This part ends the piston rod of an air cylinder at the rear. It clamps the piston onto the rod and, near the end of the return stroke, plugs a seal so that the last 18 mm or so are braked by trapped air. The rod's M10 x 1.5 stub stands 16.5 out of the piston's rear face, threaded over its outer 14.5.

With the piston fully back, and measured from the same face, the seal's 19 mm free lip lies at about 5.3. The slightly tapered 22 mm pocket ends at 31. The pull is 1,056 N at 10 bar and reverses every stroke. A spanner must reach it from behind. 20,000 a year.

Nut and plug can be one piece, since both sit on the rod's end. It is turned and tapped from 6061-T6 bar. Tightened to 10 N·m with locker it clamps with about 5 kN, well above the 1,056 N pull. On 13 mm of full thread that shears the aluminium at about 25 MPa. The thread is 19 deep, so the stub can't bottom.

The outside is 20 and spreads the seal's lip by 0.5 a side. From 22 to 25 mm it tapers to 17, which lets it find a seal that lies off centre and closes it about 18 mm before the stop.

Beyond the taper a 4 mm nose carries two flats, 13 across. At 17 it passes the 19 mm lip without touching, so the flats' edges never cut the seal. The whole is 29 long, 2 short of the pocket's end.

The model, in OpenSCAD:

```openscad
// Cushion spear. Also the piston's nut, tightened to 10 N m. Its flats lie on a nose that passes the seal's lip without touching.

$fn = 96;
eps = 0.01;

ROD_FLATS = 13;
CUSHION_D = 20;
CUSHION_L = 25;
CUSHION_TIP_D = 17;  // the tip finds a seal that lies off centre
CUSHION_TAPER_L = 3;
SPEAR_NOSE_L = 4;
SPEAR_L = CUSHION_L + SPEAR_NOSE_L;
SPEAR_TAP_L = 19;
SPEAR_DRILL_L = 22;
STUB_THREAD = 10;
STUB_PITCH = 1.5;
DRILL_POINT = 118;
CUSHION_OUTLINE = [
    [CUSHION_D, 0],
    [CUSHION_D, CUSHION_L - CUSHION_TAPER_L],
    [CUSHION_TIP_D, CUSHION_L]
];


// Half the section of a round piece, from [diameter, z] points.
module section(points) {
    polygon([for (p = points) [p[0] / 2, p[1]]]);
}


// Half the section of a blind hole with its point.
module drilling(d, z, depth) {
    point = d / 2 / tan(DRILL_POINT / 2);
    section([[0, z], [d, z], [d, z + depth], [0, z + depth + point]]);
}


module spear() {
    difference() {
        rotate_extrude()
            section(concat([[0, 0]], CUSHION_OUTLINE, [[CUSHION_TIP_D, SPEAR_L], [0, SPEAR_L]]));

        rotate_extrude()
            drilling(STUB_THREAD - STUB_PITCH, -eps, SPEAR_DRILL_L + eps);

        translate([0, 0, -eps])
            cylinder(d = STUB_THREAD, h = SPEAR_TAP_L + eps);

        for (a = [0, 180])
            rotate([0, 0, a])
                translate([-CUSHION_D / 2, ROD_FLATS / 2, CUSHION_L])
                    cube([CUSHION_D, CUSHION_D, SPEAR_NOSE_L + eps]);
    }
}

spear();
```
